An angle sensor sits on top of a robot's turntable, right where fitters put their feet and tools. Design its cover.

The sensor is 30 mm high above the turntable, with a flange 90 mm across. The turntable gives you a flat face and three M5 threads, 14 deep, on a 115 mm circle round the sensor's axis, at 60, 180 and 300 deg. A 5 mm lead leaves the sensor at 270 deg, 20 mm above the face, and must pass out without chafing; the rubber grommet for it wants a 12 mm hole.

Expect weld spatter, oil mist and the odd dropped spanner. The cover turns with the turntable and carries no working load. It should come off from above, with one key. 250 a year.

A dropped spanner, not a working load, sizes this cover, so it is a thick cup. I turn it from aluminium bar: at 250 a year no tool is needed, and it doesn't rust where enamel gets chipped.

The bore is 100 mm, which clears the flange by 5 all round. The cup is 40 high with a 5 mm top, so 5 mm is left above the sensor.

With an outside of 130 the wall is 15 mm thick. That lets the three screws run down inside it on their 115 circle, with heads sunk 7 mm out of harm's way and, below the rounded top edge, 2.75 mm of metal on each side of the head's bore. No flange or lugs stick out to trip on. M5 × 45 screws then reach 12 mm into the turntable.

The lead's 12 mm hole goes straight through the wall at 20 mm height, 30 deg round from the nearest screw. The top edge has a 4 mm radius. The mouths of the heads' bores cut 1.25 mm into it, so the metal outside them thins to nothing at the very top; level with the top of the heads, 2 mm down, 2.2 mm is left.

The model, in CadQuery:

```python
"""Turret can."""

import cadquery as cq

CAN_D, CAN_BORE, CAN_CIRCLE, CAN_TOP = 130, 100, 115, 5
TURRET_CAN = 40
SCREW_CLEAR, SCREW_COUNTERBORE, SCREW_SUNK = 5.5, 9.5, 7
CABLE_WAY = 12
CABLE_LEVEL = 20

bore = cq.Workplane("XY").circle(CAN_BORE / 2).extrude(TURRET_CAN - CAN_TOP)
cable_way = cq.Workplane("XZ").center(0, CABLE_LEVEL).circle(CABLE_WAY / 2).extrude(CAN_D / 2 + 1)

cup = (
    cq.Workplane("XY")
    .circle(CAN_D / 2)
    .extrude(TURRET_CAN)
    .faces(">Z")
    .edges()
    .fillet(4)
    .cut(bore)
    .faces("<Z")
    .edges()
    .chamfer(0.5)
    .faces(">Z")
    .workplane(origin=(0, 0, TURRET_CAN))
    .polarArray(CAN_CIRCLE / 2, 60, 360, 3)
    .cboreHole(SCREW_CLEAR, SCREW_COUNTERBORE, SCREW_SUNK)
    .cut(cable_way)
)

result = cup
```
